For a robot dressed as a bee, one left wing is needed that reads as an insect's wing from across a room, weighs little and survives the jolts of driving indoors. It stands on the robot's flat back beside a power bank, 160 × 80 mm, that can lie on part of it; measured from the robot's middle, with y forward, the bank's left end is at x -80 and runs from y -84 to -4, and a USB plug stands 11 mm out of that end between y -31 and -11, its top 18 mm above the back, and must pull straight out. The wing may rise 155 mm above the back and reach out to x -225.

The wing needs area, little weight and a firm root. Card of 1.5 mm, laser-cut with one scored fold, gives the first two in a single piece without a tool; tape makes the root firm.

The foot is 44 mm wide and 30 mm long. The fold lies 7 mm outside the bank's end, so 23 mm of the foot is trapped under the bank, and double-sided tape sticks it to the back and to the bank. The scored fold is a hinge and would let the blade sink, so cloth tape 44 mm wide runs from the bank's top to the blade, up to 64 mm from the fold, and holds it at its angle. The root runs from y -80 to -36, which leaves 5 mm to the USB plug. Higher up the blade leans forward across the plug's way out, but it reaches y -31 only 19 mm above the back, so the plug passes under it.

From the fold the blade rises at 44°, so it shows both from the side and from above. It has two lobes, a tall one that leans forward and a shorter one to the rear, within about 160 × 166 mm. Its tip stands 117 mm above the back and reaches x -209, inside both limits. The outline is made of straight cuts.

The model, in CadQuery:

```python
"""Left wing. x runs forward from the robot's middle, y outward from the fold, which lies at the robot's x -87, and z up from the foot's underside."""

import math

import cadquery as cq

CARD = 1.5  # thickness, and the inside radius of each fold
FOLD = 2 * CARD  # what a square fold takes, outside
WING_FOOT = 30
LEFT_RISE = 44
LEFT_WING = [(36, 0), (80, 0), (88, 16), (110, 32), (143, 53), (135, 88), (116, 99), (78, 79), (24, 166), (3, 166), (-16, 124), (-3, 92), (31, 26)]  # rearward, and up the wing


def beyond(angle):
    """The plane of the panel that follows a fold up from the foot."""
    a = math.radians(angle)
    return cq.Plane(
        origin=(0, FOLD * math.sin(a), FOLD * (1 - math.cos(a))),
        xDir=(1, 0, 0),
        normal=(0, -math.sin(a), math.cos(a)),
    )


LEFT_BLADE = [(-x, y) for x, y in LEFT_WING]

root = sorted(x for x, _ in LEFT_BLADE[:2])
width = root[1] - root[0]

foot = cq.Workplane("XY").box(width, WING_FOOT, CARD, centered=False).translate((root[0], -WING_FOOT, 0))
fold = (
    cq.Workplane("XZ")
    .moveTo(root[0], 0)
    .lineTo(root[1], 0)
    .lineTo(root[1], CARD)
    .lineTo(root[0], CARD)
    .close()
    .revolve(LEFT_RISE, (0, FOLD, 0), (1, FOLD, 0))
)
blade = cq.Workplane(beyond(LEFT_RISE)).polyline(LEFT_BLADE).close().extrude(CARD)

result = foot.union(fold).union(blade)
```
